Design the lid over the lithium cell in the underside of a toy for children of three and up. It must need a tool to open, and the screw must stay with it.

Depths z run inward from the shell's outer face, in mm. The bay opens from x −21 to 21 and y 4.5 to 26. Round it is a seat 1.5 deep and 1.15 wide, which also runs out to x 29.5 round the screw. Past the seat's edge at x −22.15 the shell is 1.5 thick, with a free window behind it to x −24.4, y 11.6 to 18.4.

The screw is 2.3 × 10 with a head 4.4 across and 1.9 high. Its shank is waisted to 1.6 for 5.2 under the head. It enters a boss at (25.8, 15) whose mouth lies at z 3.5, in a recess 7.2 across.

Sponge presses the cell lightly on the lid. 100,000 a year.

One screw is enough if the far end hooks. A tab 6 mm wide and 1.2 thick reaches 1.85 mm behind the shell's edge, 0.1 mm clear of it. The door tilts in, tab first, and the screw closes the other end.

The plate is 1.5 mm thick, flush with the shell, and laps the bay by 1 mm all round with 0.15 mm of play in its seat. An ear carries the screw.

The screw sits in a cup that reaches down to the boss at z 3.5. The cup's floor is at 2.2, so the head ends 0.3 mm below the outer face and does not scrape the ground. The hole in that floor is 1.9 mm: the 1.6 mm waist slides in it, but the 2.3 mm thread cannot fall back through.

It is moulded in ABS. The mould needs no slide, because the cavity half forms the underside of the tab.

The model, in CadQuery:

```python
"""Cell door."""

import math
import cadquery as cq

WALL = 1.5
RIB_DRAFT = 0.6  # bosses, ribs and bores
PILOT_D = 1.9
CUP_FLOOR, CUP_DEPTH = 2.2, 3.5  # from a door's outer face to its screw's head, and to the boss
CELL_BAY = (-21, 21, 4.5, 26)  # x0, x1, y0, y1
DOOR_SCREW, DOOR_LAP, DOOR_TAB = (25.8, 15), 1, 6


def turned(profile, at):
    """A solid of revolution along z from (radius, z) corners."""
    return cq.Workplane("XZ", origin=(*at, 0)).polyline(profile).close().revolve(360, (0, 0), (0, 1))


def wide(d, length, draft=RIB_DRAFT):
    """The root radius of a drafted round post or bore that is d at the tip."""
    return d / 2 + length * math.tan(math.radians(draft))


def block(x0, x1, y0, y1, z0, z1):
    return cq.Workplane(origin=(x0, y0, z0)).box(x1 - x0, y1 - y0, z1 - z0, centered=False)


def door_outline(bay, screw):
    """A door laps its bay all round, and has an ear for its screw on one side."""
    x0, x1, y0, y1 = bay[0] - DOOR_LAP, bay[1] + DOOR_LAP, bay[2] - DOOR_LAP, bay[3] + DOOR_LAP
    x, y = screw
    return [(x0, y0), (x1, y0), (x1, y - 4), (x + 3.6, y - 3.2), (x + 3.6, y + 3.2), (x1, y + 4), (x1, y1), (x0, y1)]


CELL_TAB = (CELL_BAY[0] - 3, CELL_BAY[0] + 0.2, DOOR_SCREW[1] - DOOR_TAB / 2, DOOR_SCREW[1] + DOOR_TAB / 2)


def door(bay, screw, tab):
    """A door, outer face on z = 0: a sunk cup for the screw's head, and a tab that hooks behind the shell."""
    lid = cq.Workplane("XY").polyline(door_outline(bay, screw)).close().extrude(WALL)
    boss = turned([(0, 0.5), (wide(6.9, CUP_DEPTH - 0.5), 0.5), (6.9 / 2, CUP_DEPTH), (0, CUP_DEPTH)], screw)
    hook = block(*tab, WALL + 0.1, WALL + 1.3)
    neck = block(bay[0] - DOOR_LAP, *tab[1:], 0.5, WALL + 0.2)

    # the cup, then the pilot hole with a lead-in at its mouth
    bore = turned(
        [
            (0, -1),
            (wide(4.8, CUP_FLOOR + 1), -1),
            (4.8 / 2, CUP_FLOOR),
            (PILOT_D / 2 + 0.2, CUP_FLOOR),
            (PILOT_D / 2, CUP_FLOOR + 0.2),
            (PILOT_D / 2, CUP_DEPTH + 1),
            (0, CUP_DEPTH + 1),
        ],
        screw,
    )
    return lid.union(boss).union(neck).union(hook).cut(bore)


result = door(CELL_BAY, DOOR_SCREW, CELL_TAB)
```
